The front block of a paint spray gun brings paint and two separate airs, all up to 7 bar, to the nozzle. Measure forward from the rear joint face, on the needle axis.
- Body behind: 44 mm square, air arriving 12 mm either side (seen from behind, outer air left, inner air right), sealed by a gasket let into the body; M4x20 countersunk screws on a 34 mm square, needing 6.4 mm in the body; 3 mm dowel 10 mm to the right, 12 up.
- Needle 4 mm; its packing reaches 5.2 mm, with an 8 mm gland for 2 mm, then a 10 mm pocket shared with a spacer.
- Nozzle: M12x1, 90° sealing cone 10 to 8.8 mm across, ending at 14.7.
- Inner air seal: skirt 20.6 mm free, ending at 25.8. Outer: 33.6 mm free, ending at 32.
- Retaining ring: M38x1, rear edge at 26.
- Two G1/4 paint ports, 12 mm studs.
- Water-based paint, ketones, esters.
- 2,000 a year.

Water-based paint and strong thinners both touch this block, so it is 303 stainless, turned from 59 mm bar and then milled and drilled.

The front is stepped. A 33 mm gallery takes the outer air and a 20 mm one behind it the inner air, and each bore also seals its skirt. The two air drillings start 12 mm off the axis. One slants outward 4° to the outer gallery, the other inward 7° to the inner one.

The nozzle's thread ends in a 2 mm relief ahead of the 90° seat, so thread run-out cannot stop the nozzle short. Thread and seat are cut in one chucking to stay true to each other.

The paint ports face each other above and below, drilled 16 mm deep with a flat-bottomed drill, so that a bottoming tap leaves full thread for the studs. An ordinary drill's point would leave only about 0.5 mm over the packing's gland. They stop 1 mm outside the packing pocket's radius. The screw heads are sunk to 13.6 mm ahead of the joint, which puts 6.4 mm of screw in the body.

The part in CadQuery (millimetres):

```python
"""Head. The rear joint face is at X = 0 and forward is -X; up is +Z, and +Y is to the right seen from behind."""

import cadquery as cq
from math import cos, radians, sin, tan


def cone(big, small, included):
    """The length of a cone between two diameters."""
    return (big - small) / 2 / tan(radians(included / 2))


G14, G14_DRILL = (13.16, 1.337), 11.8  # ISO 228 G1/4
M4_CLEAR = 4.5
FINE = 1  # the pitch of the ring's and the nozzle's threads
RING_THREAD = 38
NOZZLE_THREAD = 12
RELIEF = 2
RELIEF_OVER = 0.2
POINT = 118
EDGE, LEAD_IN, THREAD_LEAD = 0.3, 0.5, 0.7
BLOCK, BEVEL = 44, 3
HALF = BLOCK / 2
BLANK_D = 59
SCREW_CIRCLE = 48
SCREW_HEAD_D = 7.5
SCREW_RIM = 0.3
SCREW_X = -13.6
SCREW_SQUARE = SCREW_CIRCLE * cos(radians(45))
AIR_Y = 12
AIR_D = 4.5
DOWEL_D = 3
DOWEL_AT = (10, 12)
DOWEL_HOLE = 6
DOWEL_PRESS = 0.02
POCKET_D = 10
PACKING_X = -5.2
LIP_LENGTH = 2
PAINT_GLAND_D = 8
HEAD_X, HEAD_THREAD_END_X, NECK_D, NECK_X, NECK_BLEND, HEAD_CONE = -35, -28, 36.5, -19.7, 2, 120
COUNTERBORE_D = 8
COUNTERSINK_X = SCREW_X + SCREW_RIM - cone(COUNTERBORE_D, SCREW_HEAD_D, 90)
PAINT_X, PORT_MOUTH = -8.7, 0.4
PORT_DEPTH, PORT_THREAD_DEPTH, PAINT_D, PAINT_BORE = 16, 14, 5, 6.5
FAN_GALLERY_D, FAN_GALLERY_X, ATOM_GALLERY_D, ATOM_GALLERY_X = 33, -28.5, 20, -24
NOZZLE_CONE, NOZZLE_CONE_X = 90, -15.8  # the nozzle's seat, fine bored and true to its thread
NOZZLE_RELIEF = (NOZZLE_THREAD + RELIEF_OVER, NOZZLE_CONE_X - RELIEF, RELIEF)
FAN_SLANT, FAN_DEPTH, ATOM_SLANT, ATOM_DEPTH = 4, 29.5, 7, 25
NOZZLE_CORE = NOZZLE_THREAD - FINE
HEAD_OUTSIDE = [
    (RING_THREAD - 2 * THREAD_LEAD, HEAD_X), (RING_THREAD, HEAD_X + THREAD_LEAD), (RING_THREAD, HEAD_THREAD_END_X),
    (NECK_D, HEAD_THREAD_END_X + cone(RING_THREAD, NECK_D, 50)), (NECK_D, NECK_X),
    (BLANK_D, NECK_X + cone(BLANK_D, NECK_D, HEAD_CONE)), (BLANK_D, 0)]
HEAD_GALLERIES = [(FAN_GALLERY_D + 2 * LEAD_IN, HEAD_X), (FAN_GALLERY_D, HEAD_X + 2 * LEAD_IN), (FAN_GALLERY_D, FAN_GALLERY_X),
                  (ATOM_GALLERY_D + 2 * LEAD_IN, FAN_GALLERY_X), (ATOM_GALLERY_D, FAN_GALLERY_X + LEAD_IN),
                  (ATOM_GALLERY_D, ATOM_GALLERY_X)]
HEAD_SEAT = [(NOZZLE_CORE + 2 * THREAD_LEAD, ATOM_GALLERY_X), (NOZZLE_CORE, ATOM_GALLERY_X + THREAD_LEAD), (NOZZLE_CORE, NOZZLE_CONE_X),
             (PAINT_BORE, NOZZLE_CONE_X + cone(NOZZLE_CORE, PAINT_BORE, NOZZLE_CONE))]
HEAD_POCKET = [(PAINT_BORE, PACKING_X), (PAINT_GLAND_D, PACKING_X), (PAINT_GLAND_D, PACKING_X + LIP_LENGTH - EDGE),
               (PAINT_GLAND_D + 2 * EDGE, PACKING_X + LIP_LENGTH),
               (POCKET_D, PACKING_X + LIP_LENGTH), (POCKET_D, -EDGE), (POCKET_D + 2 * EDGE, 0)]


def turned(outline, plane="XY"):
    """The solid between an outline of diameters and its axis, the plane's x."""
    points = [(outline[0][1], 0), *[(at, d / 2) for d, at in outline], (outline[-1][1], 0)]
    return cq.Workplane(plane).polyline(points).close().revolve(360, (0, 0), (1, 0))


def top(x, y=0):
    return cq.Workplane("XY", origin=(x, y, HALF))


def underside(x, y=0):
    return cq.Workplane(cq.Plane((x, y, -HALF), (1, 0, 0), (0, 0, -1)))


def front(x):
    """A plane across the axis that faces forward."""
    return cq.Workplane(cq.Plane((x, 0, 0), (0, 1, 0), (-1, 0, 0)))


def drilling(at, along, d, depth):
    """A drilled hole with its point."""
    return turned([(d, -d), (d, depth), (EDGE, depth + cone(d, EDGE, POINT))], cq.Plane(at, along, (0, 0, 1)))


def is_seat_rim(edge):
    """Whether an edge is the mouth of a screw's seat in the head's cone."""
    c = edge.Center()
    return (edge.geomType() == "BSPLINE" and min(abs(c.y), abs(c.z)) > AIR_Y
            and (c.y ** 2 + c.z ** 2) ** 0.5 < (SCREW_CIRCLE + COUNTERBORE_D) / 2)


HEAD_DRILLINGS = [((0, y, 0), (-cos(radians(slant)), -sin(radians(slant)), 0), AIR_D, depth)
                  for y, slant, depth in ((-AIR_Y, FAN_SLANT, FAN_DEPTH), (AIR_Y, ATOM_SLANT, ATOM_DEPTH))]

block = cq.Workplane("YZ").rect(BLOCK, BLOCK).extrude(HEAD_X).edges("|X").chamfer(BEVEL)
head = (
    turned(HEAD_OUTSIDE)
    .edges("%CIRCLE").filter(lambda e: abs(e.Center().x - NECK_X) < 0.01).fillet(NECK_BLEND)
    .intersect(block)
)

# Air galleries, nozzle thread and seat, paint bore, packing pocket
for bore in (HEAD_GALLERIES + HEAD_SEAT, HEAD_POCKET):
    head = head.cut(turned(bore))
relief_d, relief_x, relief_width = NOZZLE_RELIEF
head = head.cut(cq.Workplane("YZ", origin=(relief_x, 0, 0)).circle(relief_d / 2).extrude(relief_width))
head = head.copyWorkplane(front(HEAD_X)).hole(NOZZLE_THREAD, relief_x - HEAD_X)
head = head.copyWorkplane(front(HEAD_X)).hole(PAINT_BORE, -HEAD_X)

# Paint inlet and return, G1/4
for port in (top(PAINT_X), underside(PAINT_X)):
    head = head.copyWorkplane(port).cskHole(G14[0], G14[0] + PORT_MOUTH, 90, PORT_THREAD_DEPTH)
    head = head.copyWorkplane(port).hole(G14_DRILL, PORT_DEPTH)
    head = head.copyWorkplane(port).hole(PAINT_D, HALF)

# Sunk seats of the four screws
counterbores = (
    front(COUNTERSINK_X)
    .rarray(SCREW_SQUARE, SCREW_SQUARE, 2, 2)
    .circle(COUNTERBORE_D / 2)
    .extrude(COUNTERSINK_X - HEAD_X)
)
head = (
    head.cut(counterbores)
    .copyWorkplane(front(COUNTERSINK_X))
    .rarray(SCREW_SQUARE, SCREW_SQUARE, 2, 2)
    .cskHole(M4_CLEAR, COUNTERBORE_D, 90, -COUNTERSINK_X)
)
head = head.edges().filter(is_seat_rim).chamfer(EDGE)

head = head.copyWorkplane(cq.Workplane("YZ", origin=(0, *DOWEL_AT))).hole(DOWEL_D - DOWEL_PRESS, DOWEL_HOLE)
for at, along, d, depth in HEAD_DRILLINGS:
    head = head.cut(drilling(at, along, d, depth))

result = head
```
